- Needed: 4,000 a year of an open vessel that holds 250 ml of water sample above a 47 mm filter disc.
- It has a readable scale and at least 10 mm spare between the 250 ml level and the rim.
- Datum: the sealing face on the disc, heights upward. Below the disc is a flat ground ring, 54 mm outside, round a 41 mm porous support. At least 10 cm² must filter.
- A clamp fork 2.5 mm thick, with a 50.5 mm round opening, slides in from the side. It bears 8.5 mm up and presses down with 70 N. To release, its tips rise another 10 mm.
- Room: 170 mm above the face. Vessels stand at 135 mm pitch with at least 50 mm between rims, so at most 85 mm across.
- The vessel is lifted off for each disc change, washed with water and ethanol, and autoclaved at 121 °C.

The operator has to see the level, and the vessel goes through the autoclave, so I choose borosilicate glass, shaped from tube on a glass lathe and annealed.

Height decides the shape. A straight vessel as wide as the 47 mm neck, with a 2.2 mm wall, holds 1.43 ml per mm. It would need 175 mm for the sample plus 10 mm spare, and there is room for 170. I widen the body to 73 mm above the neck. The vessel is then 109 mm high, with about 22 mm above the 250 ml line. The 76 mm rim leaves 59 mm to the next one.

The bottom is ground flat and has a 40 mm opening, which gives 12.6 cm². Its 57 mm flange overlaps the fork's round edge by 3.25 mm. The neck runs up to 22.5 mm, since the opened fork reaches about 21 mm.

The scale is fired enamel, a line every 25 ml from 100 ml, long and short in turn. The lines lie 6.8 mm apart on the straight wall. Figures are still to be added.

CAD program (FreeCAD, mm):

```python
"""Funnel."""

import math
import FreeCAD as App
import Part
from FreeCAD import Vector

FLANGE_D, FLANGE_R, NECK_D, NECK_R, OPEN_D = 57, 1.5, 47, 1.5, 40
FUNNEL_D, GLASS_WALL, BEAD_D, BEAD_H = 73, 2.2, 76, 4
FUNNEL_FLANGE, NECK_TOP, SHOULDER_RISE, SHOULDER_R = 8.5, 22.5, 5, 16
FUNNEL_H = {250: 109, 300: 116}  # by ml
TICK_FIRST, TICK_STEP, TICK_W, TICK_DEEP = 100, 25, 0.8, 0.1  # the scale is fired on in enamel, and drawn as fine engraved lines
TICK_ARCS = {250: (24, 12), 300: (50, 34)}  # degrees that the long and the short ticks span


def outline(points):
    """A face from corners (x, y) or (x, y, radius)."""
    corners = [Vector(p[0], 0, p[1]) for p in points]
    bends = []  # the points that the outline passes at each corner
    for i, (p, corner) in enumerate(zip(points, corners)):
        if len(p) == 2:
            bends.append([corner])
            continue
        radius = p[2]
        back = (corners[i - 1] - corner).normalize()
        ahead = (corners[(i + 1) % len(corners)] - corner).normalize()
        half = back.getAngle(ahead) / 2
        reach = radius / math.tan(half)
        middle = corner + (back + ahead).normalize() * (radius / math.sin(half) - radius)
        bends.append([corner + back * reach, middle, corner + ahead * reach])
    edges = []
    for i, bend in enumerate(bends):
        edges.append(Part.LineSegment(bends[i - 1][-1], bend[0]).toShape())
        if len(bend) == 3:
            edges.append(Part.Arc(*bend).toShape())
    return Part.Face(Part.Wire(edges))


def turned(points):
    """A solid of revolution about z from corners (r, z) or (r, z, radius)."""
    return outline(points).revolve(Vector(0, 0, 0), Vector(0, 0, 1), 360)


def funnel_outside(ml):
    """(r, z) from the ground face to the rim."""
    top = FUNNEL_H[ml]
    return [(FLANGE_D / 2, 0, FLANGE_R), (FLANGE_D / 2, FUNNEL_FLANGE, FLANGE_R), (NECK_D / 2, FUNNEL_FLANGE, NECK_R), (NECK_D / 2, NECK_TOP, 2),
            (FUNNEL_D / 2, NECK_TOP + SHOULDER_RISE, SHOULDER_R), (FUNNEL_D / 2, top - BEAD_H - 1, 2), (BEAD_D / 2, top - BEAD_H + 1, 2), (BEAD_D / 2, top, 1.8)]


def funnel_inside(ml):
    r = FUNNEL_D / 2 - GLASS_WALL
    return [(OPEN_D / 2, 0), (OPEN_D / 2, NECK_TOP + 2, 4), (r, NECK_TOP + SHOULDER_RISE + 2, SHOULDER_R - GLASS_WALL), (r, FUNNEL_H[ml], 1.8)]


def ticks(ml):
    """The level and the arc of each tick of the scale; the levels follow from the funnel's inside shape."""
    *inside, (r, top, _) = funnel_inside(ml)
    brim = turned([(0, 0), *inside, (r, top), (0, top)]).Volume
    return [(top - (brim - 1000 * mark) / (math.pi * r**2), TICK_ARCS[ml][k % 2]) for k, mark in enumerate(range(TICK_FIRST, ml + 1, TICK_STEP))]


ml = 250

funnel = turned(funnel_outside(ml) + funnel_inside(ml)[::-1])
for level, arc in ticks(ml):
    center = Vector(FUNNEL_D / 2 + TICK_W / 2 - TICK_DEEP, 0, level)
    profile = Part.Face(Part.Wire(Part.Circle(center, Vector(0, -1, 0), TICK_W / 2).toShape()))
    profile.rotate(Vector(0, 0, 0), Vector(0, 0, 1), -arc / 2)
    funnel = funnel.cut(profile.revolve(Vector(0, 0, 0), Vector(0, 0, 1), arc))

result = funnel
Part.show(result)
```
